A cup holder's thin plastic shell has to be fixed to a robot's standard tool face, and something solid must sit inside it to take the screws. The tool face (ISO 9409-1-50-4-M6) has a 31.5 mm recess 6 mm deep, four M6 threads, 9 mm deep, on a 50 mm circle at 45, 135, 225 and 315°, and a 6 mm dowel at 0° on the same circle, standing 6 mm proud. The shell stands on the same face. It is 63 mm outside, 58 mm inside at the face, and narrows by 1° per side. Inside, its wall has four hollows in line with the M6 threads, 10.7 mm across at the face and 12.5 mm high, as room for screw heads. Three countersunk M3 x 8 screws go through it at 90, 180 and 270°, 6.5 mm above the face; their tips reach to 23.35 mm from the axis. A knock of 50 N may hit the cup, 124 mm from the tool face. 3,000 a year; wiped daily.

I turn a disc from 6061-T6, mill it and tap it. It is 57.6 mm across and 12 mm thick, with the shell's 1° taper, so the shell slips over it with 0.2 mm to spare. A 3 mm pilot, 31.46 mm across, centres it in the tool face.

The M6 screws lie close to the rim. A closed 6.6 mm hole would leave 28.8 - 28.3 = 0.5 mm of wall, so the holes are slots, open to the side. The dowel's slot is 6.1 mm wide, which fixes the angle. The screw heads sink into 11 mm counterbores and clamp a 6 mm floor, so M6 x 14 screws get 8 mm of thread. The 10 mm heads reach 25 + 5 = 30 mm from the axis, past the disc's rim and into the shell's hollows.

The shell's M3 threads sit at mid-height, between the slots, and hold 5.3 mm of each screw. A 50 N knock makes 50 × 0.124 = 6.2 Nm, or about 6.2 / 0.057 = 110 N on a screw.

The model, in FreeCAD:

```python
"""Gripper adapter. It mates with ISO 9409-1-50-4-M6."""

import FreeCAD as App
import Part
from FreeCAD import Vector
from math import radians, tan

PLAY = 0.04
LEAD = 0.5
CLEAR = {2: 2.4, 3: 3.4, 4: 4.5, 5: 5.5, 6: 6.6}
ORIGIN, Z_AXIS = Vector(0, 0, 0), Vector(0, 0, 1)


def slope(angle):
    return tan(radians(angle))


SIZE0_R = 31.5  # the outside radius, which the shell shares
TOOL_BOLT_R = 25
TOOL_BOLT_ANGLES = (45, 135, 225, 315)
TOOL_PIN_D = 6
TOOL_RECESS_D = 31.5
SHELL_DRAFT = 1
SHELL_WALL, ADAPTER_T, ADAPTER_FLOOR = 2.5, 12, 6
SHELL_SCREW_ANGLES = (90, 180, 270)
ADAPTER_SLOTS = [(0, TOOL_PIN_D + 0.1), *[(a, CLEAR[6]) for a in TOOL_BOLT_ANGLES]]


def half_section(points):
    """A face through (r, z) corners."""
    corners = [Vector(r, 0, z) for r, z in points]
    return Part.Face(Part.makePolygon(corners + corners[:1]))


def adapter_outline():
    r, pilot_r = SIZE0_R - SHELL_WALL - 0.2, (TOOL_RECESS_D - PLAY) / 2
    return [(pilot_r - LEAD, -3), (pilot_r, LEAD - 3), (pilot_r, 0), (r, 0), (r - ADAPTER_T * slope(SHELL_DRAFT), ADAPTER_T)]


def open_slot(width):
    """A slot along +x, round at the bolt circle and open at the rim."""
    x, end, h = TOOL_BOLT_R, TOOL_BOLT_R + 10, width / 2
    arc = Part.Arc(Vector(x, h, 0), Vector(x - h, 0, 0), Vector(x, -h, 0)).toShape()
    sides = Part.makePolygon([Vector(x, -h, 0), Vector(end, -h, 0), Vector(end, h, 0), Vector(x, h, 0)])
    return Part.Face(Part.Wire([arc, *sides.Edges])).extrude(Vector(0, 0, ADAPTER_T))


adapter = half_section([(0, -3), *adapter_outline(), (0, ADAPTER_T)]).revolve(ORIGIN, Z_AXIS, 360)

for angle, width in ADAPTER_SLOTS:
    adapter = adapter.cut(open_slot(width).rotated(ORIGIN, Z_AXIS, angle))

bolt_head = Part.makeCylinder(11 / 2, ADAPTER_T, Vector(TOOL_BOLT_R, 0, ADAPTER_FLOOR))
for angle in TOOL_BOLT_ANGLES:
    adapter = adapter.cut(bolt_head.rotated(ORIGIN, Z_AXIS, angle))

screw_start = Vector(SIZE0_R, 0, ADAPTER_T / 2 + 0.5)
for radius, depth in ((1.5, 9), (1.25, 10.5)):
    hole = Part.makeCylinder(radius, depth, screw_start, Vector(-1, 0, 0))
    for angle in SHELL_SCREW_ANGLES:
        adapter = adapter.cut(hole.rotated(ORIGIN, Z_AXIS, angle))

result = adapter.removeSplitter()
Part.show(result)
```
